- 16,000 a year, for a pool cleaner that has four.
- Closes a hollow arm from its inner side and carries the end of a fixed 12 mm roller axle.
- Datum: the axle's centreline, and the outer face of the turning pulley beside the plate. Depths run outward from that face.
- The axle ends at 12.5 mm depth, with an M3 thread in its end.
- The arm's opening is rounded, 18.5 mm in radius about the axle, widening to 22 mm about a point 103.6 mm away.
- Around that point the arm opens into the hollow side cover, so the plate need not reach the opening's end. A boss of the cover, 11.8 mm across, stands there at the plate's depth: 19.4 mm past the point along the arm, and 14.4 mm to one side or the other, as the arm is left or right.
- The arm has screw seats at 15.5 mm depth: one on the axle for the M3 screw, and two for 2.9 mm thread-forming screws at 55.6 and 103.6 mm along the arm.
- Load: 400 N from the axle, within 15 degrees of the arm's length.
- The pulley may touch the plate lightly as it drifts.
- Chlorinated water, grit.

The axle needs a firm socket, and the arm needs a lid; a single 3 mm plate with bosses gives both. It sits 0.5 mm from the pulley and follows the arm's opening with 0.35 mm of gap, so it drops in freely.

The socket is in an 18 mm boss. It tapers from 12.36 to 12.14 mm behind a wide lead-in, so the axle starts easily and ends with 0.14 mm of play. Spread over the whole length, 400 N would press with 3 MPa (400 / (12 × 11.2)), but in a taper a straight axle bears first at the deep end. On 2 mm there it presses with 17 MPa (400 / (12 × 2)), still well below the strength of glass-filled PBT. A 3 mm floor stops the axle and lets the M3 screw through.

Two 7 mm bosses reach the arm's other seats, and a rib 2 mm thick joins the three bosses to stiffen the plate lengthwise. The plate ends 7 mm past the last screw, 6.5 mm short of the cover's boss.

Glass-filled PBT keeps the socket's size in water. In the mould the core forms bosses and rib, and a pin from the opposite side forms the socket, so no slide is needed.

The part in FreeCAD (millimetres):

```python
"""Arm plate. Closes an arm from the inside and carries the axle's end.

X runs along the arm from its root, at the farther small screw, to the axle at X = 103.6.
Z runs outward; the pulley's face, from which the brief counts depths, is at Z = 202.5.
"""

import math
import FreeCAD as App
import Part
from FreeCAD import Vector

DRAFT = 1.0
PIN_DRAFT = 0.6
TAPPING = {2.9: (2.4, 3.3, 5.5, 2.4), 3.5: (2.9, 4.0, 6.6, 2.9), 4.2: (3.5, 4.7, 8.0, 3.5)}
COVER_T = 3
ARM_ROOT = (69, 75)
ARM_R = 25
ARM_TIP_R = 21.5
ARM_IN = 203
ARM_PLATE_FROM, ARM_SCREWS, ARM_BOSS_X = -7, (0, 48), 218  # the first two along the arm from its root, the last the screw seats' Z
ROLLER_Y = 169
ROLLER_D = 96
ROLLER_Z = ROLLER_D / 2
AXLE_D = 12
AXLE_X = 215


def tan(angle):
    return math.tan(math.radians(angle))


def polar(r, angle):
    return (r * math.cos(math.radians(angle)), r * math.sin(math.radians(angle)))


def peg(d, z0, z1, draft=PIN_DRAFT):
    """A boss or core pin, d across at z0, that grows by its draft toward z1."""
    height = abs(z1 - z0)
    return Part.makeCone(d / 2, d / 2 + height * tan(draft), height, Vector(0, 0, z0), Vector(0, 0, z1 - z0))


def pad(length, width, z0, z1, draft=DRAFT):
    """A rib, block or pocket of that size at z0, that grows by its draft toward z1."""
    sections = []
    for z in sorted((z0, z1)):
        more = abs(z - z0) * tan(draft)
        x, y = length / 2 + more, width / 2 + more
        sections.append(Part.makePolygon([Vector(-x, -y, z), Vector(x, -y, z), Vector(x, y, z), Vector(-x, y, z), Vector(-x, -y, z)]))
    return Part.makeLoft(sections, True, True)


def pilot(d, mouth, floor):
    """The cored hole of a thread-forming screw."""
    return peg(TAPPING[d][0], mouth, floor, -PIN_DRAFT)


ARM_L = math.dist(ARM_ROOT, (ROLLER_Y, ROLLER_Z))


def arm_outline(inset):
    """It narrows from the root to the axle."""
    root, tip, flank = ARM_R - inset, ARM_TIP_R - inset, math.degrees(math.acos((ARM_R - ARM_TIP_R) / ARM_L))
    (x0, y0), (x1, y1) = polar(root, flank), polar(tip, flank)
    a, b = Vector(x0, y0, 0), Vector(x0, -y0, 0)
    c, d = Vector(ARM_L + x1, -y1, 0), Vector(ARM_L + x1, y1, 0)
    edges = [
        Part.Arc(a, Vector(-root, 0, 0), b).toShape(),
        Part.LineSegment(b, c).toShape(),
        Part.Arc(c, Vector(ARM_L + tip, 0, 0), d).toShape(),
        Part.LineSegment(d, a).toShape(),
    ]
    return Part.Face(Part.Wire(edges))


plate = arm_outline(COVER_T + 0.35).translated(Vector(0, 0, ARM_IN)).extrude(Vector(0, 0, 3))
plate = plate.cut(Part.makeBox(2 * ARM_R, 2 * ARM_R, 3, Vector(ARM_PLATE_FROM - 2 * ARM_R, -ARM_R, ARM_IN)))

rib = pad(ARM_L - 4, 2, ARM_IN + 11, ARM_IN + 2).translated(Vector(ARM_L / 2, 0, 0))
bosses = [peg(7, ARM_BOSS_X, ARM_IN + 2).translated(Vector(s, 0, 0)) for s in ARM_SCREWS]
bosses.append(peg(18, ARM_BOSS_X, ARM_IN + 2).translated(Vector(ARM_L, 0, 0)))
plate = plate.multiFuse([rib] + bosses).removeSplitter()

for s in ARM_SCREWS:
    plate = plate.cut(pilot(2.9, ARM_BOSS_X, ARM_IN).translated(Vector(s, 0, 0)))

# the axle's seat, its lead-in and the screw hole behind it
axle = Vector(ARM_L, 0, ARM_IN)
plate = plate.cut(Part.makeCylinder(1.7, ARM_BOSS_X - ARM_IN, axle))
plate = plate.cut(Part.makeCone(AXLE_D / 2 + 0.9, AXLE_D / 2 + 0.18, 0.8, axle))
plate = plate.cut(Part.makeCone(AXLE_D / 2 + 0.18, AXLE_D / 2 + 0.07, AXLE_X - ARM_IN - 0.8, axle + Vector(0, 0, 0.8)))

result = plate.removeSplitter()
Part.show(result)
```
